- Joins a torch lifter and its cross drive to guide blocks on two level rails.
- Datum: lower rail, carriage middle. Upper rail 124 mm up.
- Behind: two blocks per rail at ±31.5 mm, each with four M4 threads, 5 mm deep, on a 26 mm square.
- Behind: a shelf's edge 177 mm up, with M4 threads at 0 and ±40.
- In front: the lifter's flat back, 80 mm wide, from −14 to 256 mm, with M5 slot nuts at ±30.
- A chain tab needs M4 threads at −44, 222 and 236 mm up; two earth screws need bare M5 threads at −46, 156 and 189 mm up.
- Stops: the side edges meet buffers 46 mm up, with faces 1,516 mm apart. The middle must halt by 706 mm and reach 625.
- Loads: 235 N sideways at the shelf; a 3 kg torch 126 mm ahead.
- Grit, damp. 60 a year.

Everything meets on two flat faces, so this is a flat plate: 9.53 mm aluminium 6061, laser-cut, then drilled, counterbored and tapped on a mill, and anodised with the two earth threads plugged. The coat insulates, so those two must stay bare.

The width comes from the stops: 758 − 706 = 52 mm each side, so 104 mm. The blocks' ends stick out 10 mm past that, which is harmless, as the buffers sit between the rails. The height is 292 mm, from 24 mm under the lower rail to just above the lifter's body.

The lifter covers many of the screws for blocks and shelf, so their heads lie in counterbores 4 mm deep. That leaves 5.5 mm of plate under each head, and an M4 × 10 screw then enters the block by 4.5 of its 5 mm.

The lifter itself is screwed from behind through plain 5.5 mm holes, 62 and 236 mm up. The lower pair falls between the two rows of blocks, where a key can reach.

CAD program (FreeCAD, mm):

```python
"""Carriage plate, front face up: x = 0 is its middle, and y = 0 its lower edge, 24 mm under the lower rail.

The heights among the constants are from the floor, where the lower rail is at 1094.
"""

import FreeCAD as App
import Part
from FreeCAD import Vector

PLATE = 9.53  # aluminium plate
CLEAR = {2: 2.3, 3: 3.4, 4: 4.5, 5: 5.5, 6: 6.6, 8: 9}  # clearance holes
SINK = {4: (8, 4), 5: (9.5, 5.5)}  # counterbores for cap screws: across, deep
CELL = 40
SMALL_CELL = 20
BLOCK_H = 28
BLOCK_HOLES = 26
BEAM_Z = (1094, 1218)
BEAM_TOP = BEAM_Z[1] + CELL / 2
MOUNT_W = BLOCK_H
CARRIAGE_W, CARRIAGE_LOW, CARRIAGE_HIGH, X_BLOCKS = 104, 1070, 1362, 63
SHELF_SCREWS = (-40, 0, 40)
Z_BODY_SCREWS = (1156, 1330)
Z_RAIL_Y = 1.5 * SMALL_CELL
TAB_SCREWS = 14
SMALL_CHAIN = (20, 16, 27, 3, 24, 17, 12)
Z_CHAIN_Z = 1340
CARRIAGE_EARTH = [(-46, 1283), (-46, 1250)]
SIGNS = (-1, 1)


def row(count, pitch):
    return [(k - (count - 1) / 2) * pitch for k in range(count)]


def square(x, y, side):
    return [(x + a * side / 2, y + b * side / 2) for a in SIGNS for b in SIGNS]


def bore(shape, points, d, depth=PLATE, top=PLATE):
    """Holes down from the height top."""
    return shape.cut([Part.makeCylinder(d / 2, depth, Vector(x, y, top - depth)) for x, y in points])


def sunk(shape, points, size, top=PLATE):
    shape = bore(shape, points, CLEAR[size], top, top)
    return bore(shape, points, *SINK[size], top)


SHELF_MIDDLE = BEAM_TOP + MOUNT_W + PLATE / 2
Z_CHAIN_SCREW_Z = Z_CHAIN_Z - SMALL_CHAIN[5]
Z_TAB_HOLES = [(8 - CARRIAGE_W / 2, Z_CHAIN_SCREW_Z + z) for z in row(2, TAB_SCREWS)]

low = lambda points: [(y, z - CARRIAGE_LOW) for y, z in points]
piece = Part.makeBox(CARRIAGE_W, CARRIAGE_HIGH - CARRIAGE_LOW, PLATE, Vector(-CARRIAGE_W / 2, 0, 0))
piece = piece.makeFillet(5, [e for e in piece.Edges if abs(e.CenterOfMass.z - PLATE / 2) < 0.01])
piece = sunk(piece, low([p for y in row(2, X_BLOCKS) for z in BEAM_Z for p in square(y, z, BLOCK_HOLES)]), 4)
piece = sunk(piece, low([(y, SHELF_MIDDLE) for y in SHELF_SCREWS]), 4)
piece = bore(piece, low([(s * Z_RAIL_Y, z) for s in SIGNS for z in Z_BODY_SCREWS]), CLEAR[5])
piece = bore(piece, low(Z_TAB_HOLES), 4)
piece = bore(piece, low(CARRIAGE_EARTH), 5)

result = piece
Part.show(result)
```
